- Outer half of a toy robot's left thigh. It swings ±8° at the hip and is rigid at the knee.
- Datum: hip axis and seam (mid-plane).
- Hip: fixed 5 mm steel shaft, ending 8.3 mm outside the seam; a screw with a 7 mm flange sits on its end.
- Inner half: 4.4 mm posts, 1 mm past the seam, at 1.5 behind and 12 below, and 5.2 behind and 5 above. They take 2.2 × 6.5 mm screws.
- Knee: 1.8 behind, 28.2 below. Two shin knuckles, 7.6 radius, clamp this thigh over a 10.6 mm width, with a 4.4 mm post and a 2.4 mm fin through it. The fin reaches 6.2 behind the knee's axis.
- Two 0.9 mm leads pass down ahead of the knee. Beside them, in the inner half, runs a 2 mm steel link, its axis 2 mm from the seam.
- Cover: lies 10.8 outside the seam and hides the screws. Two arms, 6 wide, at 7.2 ahead and behind, 6 below, have 0.6 mm barbs 8 inward.
- 67 N pull, 0.45 N·m. 60,000 yearly.

The hip needs a close bearing, or the body wobbles. A sleeve 6 mm long with a 5.1 mm bore runs on the shaft. Even the whole 67 N pull gives only 67 / (5 × 6) = 2.2 MPa on it, so greased ABS serves without a bush. The sleeve ends 0.1 mm short of the shaft's end: the screw clamps on the shaft, and the leg stays free to swing.

At the knee the shell narrows to half of a hollow tongue, 5.3 mm from the seam. A sleeve across the tongue carries the clamping force, and a keyhole through it takes post and fin, which stop any turning. The leads pass ahead of the sleeve.

The outer face is flat at 10.8 mm for the cover. Two slots admit its arms, and ledges inside catch the barbs. The two screw wells open under the cover, so no head shows.

It is moulded in ABS with 1.5 mm walls.

CAD program (FreeCAD, mm):

```python
"""Left thigh outer. The origin lies on the seam, 94 below the hip axis; x points outward, y to the rear and z up."""

import math
import FreeCAD as App
import Part
from FreeCAD import Vector

LIMB_WALL = 1.5
DRAFT, FINE_DRAFT = 0.7, 0.55  # on walls; on pivots and in bores
GAP = 0.1  # between pieces that lie still
PLAY = 0.3  # between shells that move
RUN = 0.2  # on the diameter of a moulded pivot
CLOSE = 0.1  # on the diameter of the greased pivots that hold the robot upright
PAST = 1.5  # a shell's room is drawn this far past its seam
CLEAR_D = 2.4
FLANGE_D = 7
POST_D, WELL_D, BOSS_D = 4.4, 4.6, 7
NEST = 1  # a post enters the boss opposite, and locates the halves
SEAT = 2.5  # from the seam to the screw's head
LEG_X = 22.6
HIP_Z = 94
KNEE_Y, KNEE_Z = 1.8, 65.8
THIGH = [(62, -10.6, 11, -11.4, 12, (5, 5)), (73, -12, 12, -11.6, 12.6, (5, 5.4)), (86, -12.8, 12.6, -11.7, 12.8, (4.6, 5)), (95, -12.4, 12.4, -11.6, 12.6, (4.2, 4.6)),
         (100.5, -10.6, 10.8, -9, 12.2, (4, 3.2)), (104.2, -7, 7.4, -3.6, 11, (3.6, 2.6)), (106, -2, 2.4, -0.8, 8.4, (3, 2.4))]
HIP_SHAFT_D = 5
HIP_SHAFT_X = 30.9
HIP_SLEEVE_D, HIP_SLEEVE_L = 8.2, 6
THIGH_SIDE, THIGH_Z = 10.8, 64
THIGH_POSTS = [(1.5, 82), (5.2, 99)]
SNAP_Y = 7.2
SNAP_Z = 88
SNAP_W = 6
SNAP_L = 8
BARB_ANGLE = 60  # steep enough to hold, and still to be prised off
KNEE_R = 7.5
TONGUE_W = 10.6
KNEE_ARCH_W, KNEE_ARCH_H = 1.8, 1.4  # the raised arch between knee and thigh cover
TONGUE = [(-11.8, 67.4), (-11.8, 61.6, 7), (-7.6, 57), (9, 57, 3), (11.8, 62, 5), (11.8, 67.4)]


def slope(degrees):
    return math.tan(math.radians(degrees))


def oblong(at, width, height):
    return [(at[0] + i * width / 2, at[1] + j * height / 2) for i, j in ((-1, -1), (1, -1), (1, 1), (-1, 1))]


def outline(points, x, inset=0.0):
    """The wire of a convex polygon of (y, z) points, anticlockwise, square to x. A point's third number rounds its corner; an inset moves every edge inward."""
    corners = [Vector(x, p[0], p[1]) for p in points]
    arcs = []
    for before, here, after, p in zip(corners[-1:] + corners[:-1], corners, corners[1:] + corners[:1], points):
        u, v = (here - before).normalize(), (after - here).normalize()
        here = here + Vector(0, -u.z - v.z, u.y + v.y) * (inset / (1 + u.dot(v)))
        if len(p) > 2:
            turn = u.getAngle(v)
            radius = max(p[2] - inset, 0.2)
            run, rise = radius * math.tan(turn / 2), radius * (1 / math.cos(turn / 2) - 1)
            arcs.append([here - u * run, here + (v - u).normalize() * rise, here + v * run])
        else:
            arcs.append([here])
    edges = []
    for arc, following in zip(arcs, arcs[1:] + arcs[:1]):
        if len(arc) > 1:
            edges.append(Part.Arc(*arc).toShape())
        edges.append(Part.LineSegment(arc[-1], following[0]).toShape())
    return Part.Wire(edges)


def prism(points, start, end, draft, inset=0.0):
    """An outline drawn along x; with draft it narrows toward its end."""
    first = outline(points, start, inset)
    last = outline(points, end, inset + abs(end - start) * slope(draft))
    return Part.makeLoft([first, last], True, True)


def turned(points, at, level=0.0):
    """A shape turned about an axis along x, from (radius, height) points."""
    y, z = at
    profile = [Vector(level + h, y, z + r) for r, h in points]
    face = Part.Face(Part.makePolygon(profile + profile[:1]))
    return face.revolve(Vector(level, y, z), Vector(1, 0, 0), 360)


def rod(d, at, start, end, draft=0.0, lead=0.0):
    """A round pin or hole along x, d across at its start. A lead chamfers the start of a pin, or, if negative, flares a hole."""
    length = end - start
    mouth = [(d / 2 - lead, 0), (d / 2, abs(lead))] if lead else [(d / 2, 0)]
    return turned([(0, 0), *mouth, (d / 2 - length * slope(draft), length), (0, length)], at, start)


def boss(at):
    """The sleeve in the half from which a screw goes in."""
    return rod(BOSS_D, at, 0, 40, -DRAFT)


def well(at):
    """Through a boss: the nest of the post opposite, the screw's hole, and the well for its head."""
    r, hole = WELL_D / 2, CLEAR_D / 2
    return turned([(0, 0), (r + 0.3, 0), (r, 0.3), (r, NEST), (hole, NEST), (hole, SEAT), (r, SEAT), (r + 40 * slope(DRAFT), 42), (0, 42)], at)


def spline(points, start, end):
    """A cubic curve through points at even parameters, with the given end derivatives."""
    n = len(points) - 1
    ways = [start, *((b - a) * 0.5 for a, b in zip(points, points[2:])), end]
    for _ in range(40):  # settles to an even curvature at every point
        for i in range(1, n):
            ways[i] = ((points[i + 1] - points[i - 1]) * 3 - ways[i - 1] - ways[i + 1]) * 0.25
    poles = [points[0], points[0] + start * (1 / 3)]
    for i in range(1, n):
        poles.append(points[i] * 2 - points[i + 1] + (ways[i] * 2 + ways[i + 1]) * (1 / 3))
    poles += [points[n] - end * (1 / 3), points[n]]
    curve = Part.BSplineCurve()
    curve.buildFromPolesMultsKnots(poles, [4] + [1] * (n - 1) + [4], [float(k) for k in range(n + 1)], False, 3)
    return curve


def half_section(height, u0, u1, seam, crown, power, lean):
    """Half an outline from u0 to u1 along the seam, bulging to crown. Power 2 is an ellipse, 6 nearly square."""
    middle, half, high = (u0 + u1) / 2, (u1 - u0) / 2, crown - seam
    lean = min(lean * high, 0.6 * half)
    turns = [k * math.pi / 200 for k in range(201)]
    rise = [abs(math.sin(t)) ** (2 / power) if 0 < k < 200 else 0 for k, t in enumerate(turns)]
    fine = [Vector(seam + high * r, middle + (half - lean * r) * math.copysign(abs(math.cos(t)) ** (2 / power), math.cos(t)), height) for t, r in zip(turns, rise)]
    run = [0]
    for a, b in zip(fine, fine[1:]):
        run.append(run[-1] + (b - a).Length)
    count = 24
    points = [fine[0]]
    for k in range(1, count):
        s = run[-1] * k / count
        i = max(j for j, r in enumerate(run) if r <= s)
        points.append(fine[i] + (fine[i + 1] - fine[i]) * ((s - run[i]) / (run[i + 1] - run[i])))
    points.append(fine[-1])
    ways = [Vector(way * high, -lean, 0).normalize() * (run[-1] / count) for way in (1, -1)]
    return Part.Wire([spline(points, *ways).toShape(), Part.LineSegment(fine[-1], fine[0]).toShape()])


def even(rows, count=16):
    """Rows at even steps, on curves that pass through the given ones and never overshoot them."""
    steps = [math.hypot(b[0] - a[0], max(abs(v - u) for u, v in zip(a[1:4], b[1:4]))) for a, b in zip(rows, rows[1:])]
    rates = [[(v - u) / h for u, v in zip(a, b)] for a, b, h in zip(rows, rows[1:], steps)]
    slopes = [rates[0], *([2 * p * q / (p + q) if p * q > 0 else 0 for p, q in zip(a, b)] for a, b in zip(rates, rates[1:])), rates[-1]]
    out = []
    for i in range(count):
        s, k = i * sum(steps) / (count - 1), 0
        while k < len(steps) - 1 and s > steps[k]:
            s, k = s - steps[k], k + 1
        t, h = s / steps[k], steps[k]
        out.append([(1 + 2 * t) * (1 - t) ** 2 * a + t * (1 - t) ** 2 * h * p + t * t * (3 - 2 * t) * b + t * t * (t - 1) * h * q
                    for a, b, p, q in zip(rows[k], rows[k + 1], slopes[k], slopes[k + 1])])
    return out


def skin(rows, inset=0.0):
    """The outer half of a lofted body. With an inset it is the room inside, and reaches past the seam."""
    rows = even([(r[0], r[1], r[2], r[4], r[5][0]) for r in rows])
    sections = []
    for k, (height, u0, u1, crown, power) in enumerate(rows):
        a, b = rows[max(k - 1, 0)], rows[min(k + 1, len(rows) - 1)]
        grows = [sign * (b[i] - a[i]) / (b[0] - a[0]) for i, sign in ((1, -1), (2, 1), (3, 1))]
        mean = sum(grows) / 3
        lift = inset * mean / math.hypot(1, mean)
        less = [inset * min(math.hypot(1, g) - g * mean / math.hypot(1, mean), 1.5) for g in grows]
        lean = slope(2) * min(math.hypot(1, grows[1]), 3)
        sections.append(half_section(height + lift, u0 + less[0], u1 - less[1], -PAST * (inset > 0), max(crown - less[2], 0.3), power, lean))
    return Part.makeLoft(sections, True, False, False, 8)


def trim(points, inset, reach):
    """A drafted prism from the seam outward, which gives a skin its flat faces."""
    return prism(points, -PAST * 2 * (inset > 0), reach, DRAFT, inset)


KNEE = (KNEE_Y, KNEE_Z)
KNEE_X = TONGUE_W / 2  # the screw draws the shin's knuckles onto the tongue
KEY_W, KEY_L = 2.4, 6.2  # the fin that keeps the knee from turning


def thigh_form(inset=0.0):
    top = THIGH[-1][0] - 0.15
    form = skin(THIGH, inset)
    form = form.common(trim(oblong((0, (THIGH_Z + top) / 2), 60, top - THIGH_Z), inset, THIGH_SIDE - inset))
    if not inset:
        arch = rod(2 * (KNEE_R + PLAY + KNEE_ARCH_W), KNEE, THIGH_SIDE - 2, THIGH_SIDE + KNEE_ARCH_H, 3)
        form = form.fuse(arch.common(prism(oblong((0, KNEE_Z + 13), 18, 20), THIGH_SIDE - 2, 20, 3)))
    form = form.cut(rod(2 * (KNEE_R + PLAY + inset), KNEE, TONGUE_W / 2 - inset, 20, -DRAFT))
    form = form.fuse(trim([(y, z + 2 * inset * (z > KNEE_Z), *r) for y, z, *r in TONGUE], inset, TONGUE_W / 2 - inset))
    return form.removeSplitter()


def thigh_openings():
    """The tongue's mouth for link and leads, and the keyhole for the knee's post."""
    inside, play = TONGUE_W / 2 - LIMB_WALL, RUN + GAP * 2.5  # post and fin thicken toward the outer side
    return [prism(oblong((1.5, 49.7), 14.4, 19.6), -1, inside, DRAFT), rod(POST_D + play + GAP, KNEE, 0, KNEE_X + 1, DRAFT),
            prism(oblong((KNEE_Y + KEY_L / 2, KNEE_Z), KEY_L + 1, KEY_W + play), 0, KNEE_X + 1, DRAFT)]


def knee_sleeve():
    """It carries the clamp of the knee's screw across the hollow tongue."""
    return rod(BOSS_D + 0.4, KNEE, 0, KNEE_X - 0.5, -DRAFT)


SNAP_X = THIGH_SIDE - SNAP_L  # where the barbs begin
HIP_SEAT = HIP_SHAFT_X - LEG_X - GAP  # under the flange of the hip's screw


def hip_recess():
    return rod(FLANGE_D + 2 * PLAY, (0, HIP_Z), HIP_SEAT, 20, -DRAFT)


def make_left_thigh_outer():
    thigh = thigh_form().cut(thigh_form(LIMB_WALL))
    catches = [prism(oblong((s * (SNAP_Y + 0.15 + 4), SNAP_Z), 8, 1.6), SNAP_X - 0.15 / slope(BARB_ANGLE), 15, -FINE_DRAFT) for s in (1, -1)]  # for the cover
    y, z = THIGH_POSTS[1]
    web = prism([(y - 2.4, z + 1.6), (y + 2.9, z - 0.8), (y + 7, z + 6), (y, z + 8)], GAP, 15, -DRAFT)
    r, cup = HIP_SLEEVE_D / 2, FLANGE_D / 2 + PLAY + 1.2
    sleeve = turned([(0, -HIP_SLEEVE_L), (r - 0.1, -HIP_SLEEVE_L), (r, -2), (cup, -1), (cup + 0.05, 3), (0, 3)], (0, HIP_Z), HIP_SEAT)  # the hip's outer bearing
    features = web.multiFuse([sleeve, knee_sleeve(), *catches, *[boss(at) for at in THIGH_POSTS]])
    # posts and ribs are trimmed where they run into the shell's wall
    thigh = thigh.fuse(thigh_form(LIMB_WALL / 2).common(features)).removeSplitter()
    for tool in thigh_openings() + [well(at) for at in THIGH_POSTS]:
        thigh = thigh.cut(tool)
    thigh = thigh.cut(hip_recess())
    thigh = thigh.cut(rod(HIP_SHAFT_D + CLOSE, (0, HIP_Z), HIP_SEAT - HIP_SLEEVE_L, HIP_SEAT, lead=-0.4))
    for y in (SNAP_Y - 0.95, 0.95 - SNAP_Y):  # for the cover's arms
        thigh = thigh.cut(Part.makeBox(2.6, 2, SNAP_W + RUN, Vector(THIGH_SIDE - 2.6, y - 1, SNAP_Z - (SNAP_W + RUN) / 2)))
    return thigh.removeSplitter()


result = make_left_thigh_outer()
Part.show(result)
```
